- Seals the removable window through which the wheel of a wafer grinder is changed.
- Datum: centre of the opening, on the outer face of the chamber's upright side wall.
- Opening: 240 mm long, 150 mm high, corner radius 10 mm.
- Cover: a flat sheet of 6 mm polycarbonate, 272 × 182 mm with 8 mm corners, centred on the opening. It stands 2 mm off the wall when its screws are tight.
- Screws: four M4 thumb screws, 128 mm to either side of the centre and 55 mm above and below it. They are turned by finger.
- Inside: spray of water and silicon slurry without pressure, at about room temperature; hosed down daily.
- The cover comes off at each wheel change, and the seal must recover each time.
- 50 are needed a year.

Finger-tight screws give little force, and the wall is thin sheet. A soft seal that follows both faces suits this better than solid rubber. I use closed-cell EPDM foam: water can't soak through it, and it springs back when the cover comes off.

- **Thickness 3 mm when free:** the 2 mm gap squeezes it by a third at the screws.
- **Outline:** outside it matches the cover, inside the opening. That makes a band 16 mm wide all round, with nothing hanging into the opening when a wheel is passed through.
- **Holes:** four of 4.5 mm in the middle of the upright bands. Each leaves 5.75 mm of foam on either side, so the seal still runs past the screws. They also hold the gasket in place.

Behind a polycarbonate cover, the seal would fail along the middle of the top and bottom bands. Squeezed by a third, such foam pushes back with about 0.04 N/mm², or 0.64 N per mm of band. Over the 256 mm between the screws, that would bow the cover (91 × 6 mm of it behind each band) by about 9 mm. The whole squeeze is only 1 mm, so the cover would lift until the foam there is slack. The plain wall is too limp as well: under the opening only a strip 40 mm high is left of its 2 mm stainless sheet, and the same push would bow that inward by at least 1 mm. So the gasket relies on two changes to its neighbours:

- **Cover:** I ask its designer for 6 mm aluminium plate, anodised, in place of the polycarbonate, with the same outline and holes. It bows by about 0.3 mm. It can't be seen through, but the grinder's steel side door is shut over it whenever the wheel turns.
- **Wall:** I ask the chamber's designer for a stainless flat bar, 15 × 3 mm and 280 mm long, welded on edge along the wall's inner face just under the opening. It brings the wall's bow below 0.1 mm.

Together they keep the foam squeezed by over a fifth, and the gasket fits them with the outline, holes and thickness above. Both must be settled before the gasket is made: without them, the seal isn't tight.

It is cut from flat sheet with a knife. At 50 a year, a cutting die or a moulded profile wouldn't pay.

CAD program (FreeCAD, mm):

```python
"""Access gasket. Closed-cell EPDM, drawn at its free thickness; the cover squeezes it by a third at its screws.

Drawn in the grinder's own coordinates: the centre of the opening, on the wall's outer face, is at (248, 780, 975).
x points out of the wall, y along the opening, z up.
"""

import FreeCAD as App
import Part
from FreeCAD import Vector

X = Vector(1, 0, 0)


def both(half, middle=0):
    return middle - half, middle + half


def mid(ends):
    return (ends[0] + ends[1]) / 2


def grown(ends, by):
    return ends[0] - by, ends[1] + by


CLEARANCE = {3: 3.4, 4: 4.5, 5: 5.5, 6: 6.6, 8: 9, 10: 11, 16: 17.5}
WET_T = 2
PAN_X = 250
CHAMBER_X = PAN_X - WET_T
CHAMBER_IN = PAN_X - 2 * WET_T
ACCESS_Y, ACCESS_Z, ACCESS_R, ACCESS_LAP, ACCESS_T, GASKET_T, GASKET_GAP = (660, 900), (900, 1050), 10, 16, 6, 3, 2
ACCESS_SCREWS = [Vector(CHAMBER_IN, y, z) for y in grown(ACCESS_Y, ACCESS_LAP / 2) for z in both(55, mid(ACCESS_Z))]
SCREW_D = 4
SCREW_GRIP = ACCESS_T + GASKET_GAP + WET_T


def oblong(xs, ys, zs, r):
    """A block with its four edges along x rounded."""
    block = Part.makeBox(xs[1] - xs[0], ys[1] - ys[0], zs[1] - zs[0], Vector(xs[0], ys[0], zs[0]))
    corners = [e for e in block.Edges if e.BoundBox.XLength > (xs[1] - xs[0]) / 2]
    return block.makeFillet(r, corners)


def access_blank(xs):
    blank = oblong(xs, grown(ACCESS_Y, ACCESS_LAP), grown(ACCESS_Z, ACCESS_LAP), ACCESS_LAP / 2)
    holes = [Part.makeCylinder(CLEARANCE[SCREW_D] / 2, SCREW_GRIP, p, X) for p in ACCESS_SCREWS]
    return blank.cut(holes)


xs = (CHAMBER_X, CHAMBER_X + GASKET_T)
gasket = access_blank(xs).cut(oblong(xs, ACCESS_Y, ACCESS_Z, ACCESS_R))

result = gasket.removeSplitter()
Part.show(result)
```
